A soft tail must swing freely under the tail root of a toy gecko and stay on when tugged with 10 N. Its tongue is 2.7 mm thick and 9 mm round, with a 4.4 mm hole. The root, made of ABS, has a flat underside with a blind hole 3.0 mm across and 5.5 mm deep, and the tongue hangs below that face. The joint is put together by hand from below, 200,000 times a year, and is never opened again.

The tail has to turn on something that can't clamp it, so the pin sets its own gap. A shoulder 4 mm across and 3.2 mm long stops against the root's face. The 2.7 mm tongue keeps 0.5 mm of play in height and 0.2 mm all round, however hard the pin is pushed in.

I mould it in ABS, the same as the root, so one solvent glue bonds both. The shank is 2.94 mm across, which leaves a thin film of glue in the 3 mm hole. Over 2.8 mm of length the bond covers 26 mm², so 10 N straight down is 0.4 MPa. Pulled sideways, the load sits up to 1.85 mm below the root, and the shank sees 18.5 / 2.5 = 7.4 MPa.

The head is 9 mm across, as wide as the tongue, and 2 mm thick. Whether the soft tongue stays above it at 10 N is to be tested. A shallow slot crosses its face.

The part in build123d (millimetres):

```python
"""Tail pin. z = 0 is the head's upper face."""

from build123d import *

GAP = 0.2  # between mouldings that pass each other
GLUE_GAP = 0.06
ROOT_RIM_Z = 14.5
TAIL_Z = 11.5
TAIL_PIN_D, TAIL_HEAD_D, TAIL_HEAD_T = 3, 9, 2


def spun(profile, at=(0, 0)):
    """A round body about an upright axis, from its outline (r, z)."""
    with BuildPart() as body:
        with BuildSketch(Plane.XZ):
            Polygon((0, profile[0][1]), *profile, (0, profile[-1][1]), align=None)
        revolve(axis=Axis.Z)
    return Pos(*at) * body.part


shoulder = ROOT_RIM_Z - TAIL_Z + GAP
with BuildPart() as pin:
    add(spun([(TAIL_HEAD_D / 2 - 0.5, -TAIL_HEAD_T), (TAIL_HEAD_D / 2, 0.5 - TAIL_HEAD_T), (TAIL_HEAD_D / 2, 0), (TAIL_PIN_D / 2 + 0.5, 0), (TAIL_PIN_D / 2 + 0.47, shoulder),
              ((TAIL_PIN_D - GLUE_GAP) / 2, shoulder), ((TAIL_PIN_D - GLUE_GAP) / 2, shoulder + 2.8), (TAIL_PIN_D / 2 - 0.3, shoulder + 3.1)]))
    with BuildSketch(Plane.XY.offset(-TAIL_HEAD_T)):
        SlotOverall(5, 1.2)
    extrude(amount=0.45, mode=Mode.SUBTRACT)

result = pin.part
```
